A robot's wrist cables pass through a hollow reducer whose input spins at up to 3,100 rpm, and this part shields them from it while turning slowly with the forearm. Distances run from the reducer's output face, rearward positive. The output has a 45 mm bore; behind it the input's bore is 36 mm, then 35 mm in a pulley that ends at 74 mm. There a fixed bush, 27 mm outside at its tip and with a 24 mm throat, begins at 73.5 mm; the fixed plate that carries it begins at 76 mm. In front, the forearm's 10 mm wall lies on the output face, with a recess 50 mm wide and 2 mm deep, then a 44 mm bore. Six screw heads on a 60 mm circle reach to −17.6 mm. The cables twist up to 270° each way and leave sideways over those heads. Production is 1,500 a year.

Cables that twist and slide need a smooth wall that does not chafe them, so the tube is acetal, turned from thick tube stock. Its 30 mm bore is wider than the bush's 24 mm throat and passes over the bush's tip. Its 33 mm outside leaves 1 mm all round inside the pulley, the tightest spinning part.

The rear end is at 75 mm, past the start of the bush, so no cable can reach the pulley between them. It stops 1 mm short of the bush's plate, which stands still while the tube turns. At the front, a 43.6 mm head fills the forearm's bore and ends at −18 mm, just beyond the screw heads. Its mouth is rounded with a 5 mm radius, so cables turning sideways ride over the heads and not on them.

A flange, 49.8 mm wide and 2 mm thick, lies in the forearm's recess and is trapped by the output face. It needs no screws, and the tube turns with the forearm.

CAD program (build123d, mm):

```python
"""Roll tube. z runs rearward from the flange's front face, which lies 2 mm in front of the reducer's output face."""

import math
from typing import NamedTuple
from build123d import *

REAR = (1, 0, 0)
RIGHT = (0, 1, 0)
PITCH = {3: 0.5, 4: 0.7, 5: 0.8, 6: 1, 8: 1.25, 10: 1.5, 12: 1.75, 16: 2, 17: 1, 24: 1, 25: 1.5, 32: 1.5}
TAP_DRILL = {3: 2.5, 4: 3.3, 5: 4.2, 6: 5, 8: 6.8, 10: 8.5, 12: 10.2, 17: 16, 24: 23, 32: 30.5}
DRILL_POINT = 140


def facing(way, point=(0, 0, 0)):
    """The plane through point that looks along way."""
    return Plane(point, x_dir=RIGHT if abs(way[0]) > 0.01 else REAR, z_dir=way)


def at(point, way):
    return Location(facing(way, point))


def rounded(corners):
    """A polygon of corners (x, y) or (x, y, radius)."""
    if sum(a[0] * b[1] - a[1] * b[0] for a, b in zip(corners, [*corners[1:], corners[0]])) < 0:
        corners = corners[::-1]
    with BuildSketch() as sketch:
        Polygon(*[corner[:2] for corner in corners], align=None)
        for x, y, *radius in corners:
            if any(radius):
                fillet(sketch.vertices().sort_by_distance((x, y, 0))[0], radius[0])
    return sketch.sketch


def half_section(profile):
    """The sketch that is revolved about z: corners (radius, z)."""
    return Plane.XZ * rounded(profile)


class Holes(NamedTuple):
    """Drilled holes that open along way. A blind tapped hole is drilled three pitches deeper than its thread."""

    way: tuple
    points: list
    d: float
    depth: float
    kind: str = "drill"  # or tap, ream
    blind: bool = False
    spare: float = 1  # drilled beyond a reamer

    @property
    def drill(self):
        return TAP_DRILL[self.d] if self.kind == "tap" else self.d - 0.2 * (self.kind == "ream")

    @property
    def drilled_depth(self):
        return self.depth + self.blind * {"tap": 3 * PITCH.get(self.d, 0), "ream": self.spare, "drill": 0}[self.kind]

    def solids(self):
        radius, core = self.d / 2, self.drill / 2
        profile = [(0, 0.5), (radius, 0.5), (radius, -self.depth)]
        if self.blind:
            profile += [(core, -self.depth), (core, -self.drilled_depth)] * (self.kind != "drill")
            profile += [(0, -self.drilled_depth - core / math.tan(math.radians(DRILL_POINT / 2)))]
        else:
            profile[-1:] = [(radius, -self.depth - 0.5), (0, -self.depth - 0.5)]
        tool = Solid.revolve(half_section(list(dict.fromkeys(profile))).face(), 360, Axis.Z)
        return [at(point, self.way) * tool for point in self.points]


def machine(features):
    """Cuts the features from the part that is being built."""
    for holes in (False, True):
        if tools := [solid for feature in features if isinstance(feature, Holes) == holes for solid in feature.solids()]:
            add(tools, mode=Mode.SUBTRACT)


ROLL_TUBE = [(15, -16, 5), (21, -16), (21.8, -15.2), (21.8, 0), (24.9, 0), (24.9, 2), (16.5, 2), (16.5, 76.5), (16, 77), (15.4, 77), (15, 76.6)]  # its bell mouth leads the wires over the output's screws
profile = ROLL_TUBE
holes = ()

with BuildPart() as part:
    revolve(half_section(profile))
    machine(holes)

result = part.part
```
